A panelboard without a fan breathes through slots in its 2.5 mm steel front. Behind each group of slots we need a guard that lets air through but stops a straight 2.5 mm rod pushed in from the front.

A group has three rows of two slots, each slot 151.5 x 6.5 mm. The two stand 15 mm apart end to end, and the rows follow at 12.7 mm. Measure from the first row's edge nearest the cabinet's middle, toward the endwall, and backward from the front's back face. The next group starts at 52 mm. Beyond the last group, the endwall's lip starts at 60 mm. The door frame ends 33 mm before the first group.

Terminal screws stand 31 mm back and need 12.7 mm of air to earthed metal. Any rod that slides on should be led to the endwall. The guard bears no load. Eight per cabinet, 32,000 a year.

A trough open toward the endwall lets air through while steel stands behind every slot. It is 1 mm DC01, blanked from coil 367 mm wide, of which 8% is wasted beside the end walls, then bent on the brake: the end walls first, then the long bends, with 320 mm tools that fit between them. It is spot welded and painted with the front.

A 12 mm flange fits the 20 mm land between groups. From a line 3 mm before the first slot, the sheet slopes back at 25 degrees and meets a rod pushed straight in. A rod leaning 45 degrees through the last row would miss that slope, so a return lip rises beyond it and catches the rod.

The trough is 17.7 mm deep, which leaves 13.3 mm to the terminal screws. A steeper slope would soon use up the 0.6 mm to spare.

The lip ends 11 mm behind the front, 9.1 mm from the next guard's slope. Over the 322 mm length that passes 29 cm² of air, against 59 cm² of slots; the shut ends add none. The length covers the slots with 2 mm over at each side.

Open ends would miss the brief: a rod leaning about 16 degrees or more sideways at the last row's outer end would slip out past the trough. So a wall is folded up from each end of the slope. It runs from 6 mm beyond the line where the slope starts to the lip's end, and reaches to 1 mm from the front's back face. The widest gap left, at the wall's tip, stops any rod over 2.2 mm. The walls pass 1 mm outside the next guard's flange, and make the part 326 mm long.

The model, in build123d:

```python
"""Vent baffle. A trough with shut ends behind a group of slots. A 2.5 mm rod passes its return lip only toward the endwall, clear of all that is live.

y = 0 is the line where the slope starts, 3 mm before the first slot, and y runs toward the endwall. z = 0 is the front's back face, and z runs forward.
"""

import math
from build123d import *

SIDES = (-1, 1)
BAFFLE_L, BAFFLE_T, BAFFLE_SLOPE = 322, 1, 25
BAFFLE_FLANGE = 12
BAFFLE_RUN = 36
BAFFLE_RETURN = 16
BAFFLE_THROAT = 11
END_TIP, END_GAP = 6, 1  # where the end walls start, and their distance to the front
END_BEND = (9, 38)  # along the slope: clear of the long bends, and where the walls are high enough for the brake


def formed(start, heading, moves, t):
    """Section of bent sheet along its middle line. A move is a straight length, or (degrees to the left, inside radius)."""
    at, way = Vector(*start), Vector(1, 0).rotate(Axis.Z, heading)
    with BuildSketch() as section:
        with BuildLine():
            left = way.rotate(Axis.Z, 90)
            Line(at - left * t / 2, at + left * t / 2)
            for move in moves:
                skins = [at + left * s * t / 2 for s in SIDES]
                if isinstance(move, tuple):
                    angle, radius = move
                    centre = at + left * math.copysign(radius + t / 2, angle)
                    for p in skins:
                        ThreePointArc(*[centre + (p - centre).rotate(Axis.Z, angle * f) for f in (0, 0.5, 1)])
                    at = centre + (at - centre).rotate(Axis.Z, angle)
                    way, left = way.rotate(Axis.Z, angle), left.rotate(Axis.Z, angle)
                else:
                    for p in skins:
                        Line(p, p + way * move)
                    at += way * move
            Line(at - left * t / 2, at + left * t / 2)
        make_face()
    return section.sketch


def fold_moves(corners, t, radius):
    """Start, heading and moves of a middle line through sharp corners, each bent at one inside radius."""
    legs = list(zip(corners, corners[1:]))
    headings = [math.degrees(math.atan2(b[1] - a[1], b[0] - a[0])) for a, b in legs]
    turns = [(b - a + 180) % 360 - 180 for a, b in zip(headings, headings[1:])]
    setbacks = [0, *((radius + t / 2) * math.tan(math.radians(abs(a) / 2)) for a in turns), 0]
    moves = []
    for i, leg in enumerate(legs):
        moves.append(math.dist(*leg) - setbacks[i] - setbacks[i + 1])
        if i < len(turns):
            moves.append((turns[i], radius))
    return corners[0], headings[0], moves


def folded(corners, t, radius=None):
    """Section of sheet folded through corners of its middle line; the inside radius is one thickness unless given."""
    return formed(*fold_moves(corners, t, radius or t), t)


def outline(*corners):
    """A polygon."""
    with BuildSketch() as sketch:
        Polygon(*corners, align=None)
    return sketch.sketch


def along_y(section, y0, y1, mode=Mode.ADD):
    """Extrudes a section drawn in x and z."""
    extrude(Plane.XZ.offset(-y0) * section, y1 - y0, dir=(0, 1, 0), mode=mode)


def along_x(section, x0, x1, mode=Mode.ADD):
    """Extrudes a section drawn in y and z."""
    extrude(Plane.YZ.offset(x0) * section, x1 - x0, dir=(1, 0, 0), mode=mode)


def span(size, middle=0):
    return middle - size / 2, middle + size / 2


BAFFLE_FOLD = [(y, z - BAFFLE_T / 2) for y, z in [(-BAFFLE_FLANGE, 0), (0, 0), (BAFFLE_RUN, -BAFFLE_RUN * math.tan(math.radians(BAFFLE_SLOPE))),
                                                  (BAFFLE_RUN + BAFFLE_RETURN, -BAFFLE_THROAT)]]

END_X, SLANT = BAFFLE_L / 2, math.radians(BAFFLE_SLOPE)
END_FOLD = [(END_X - BAFFLE_T, 0), (END_X + 1.5 * BAFFLE_T, 0), (END_X + 1.5 * BAFFLE_T, 2.5 * BAFFLE_T)]  # x, and height over the slope's middle line
END_EDGE = [(y, BAFFLE_T * (1.5 / math.cos(SLANT) - 0.5) - y * math.tan(SLANT)) for y in (END_TIP, BAFFLE_RUN + 2 * BAFFLE_T)]  # a wall's lower edge, level with the top of its bend
LIP_END = BAFFLE_FOLD[-1]

with BuildPart() as bend:  # drawn with the slope laid level
    along_y(folded(END_FOLD, BAFFLE_T), *END_BEND)

with BuildPart() as ends:  # walls folded up from the slope; they pass outside the lip and the next baffle's flange
    add(Pos(0, 0, -BAFFLE_T / 2) * Rot(-BAFFLE_SLOPE, 0, 0) * bend.part)
    along_x(outline((END_TIP, -END_GAP), *END_EDGE, LIP_END, (LIP_END[0], -END_GAP)), END_X + BAFFLE_T, END_X + 2 * BAFFLE_T)
    mirror(about=Plane.YZ)

with BuildPart() as baffle:
    along_x(folded(BAFFLE_FOLD, BAFFLE_T), *span(BAFFLE_L))
    add(ends.part)

result = baffle.part
```
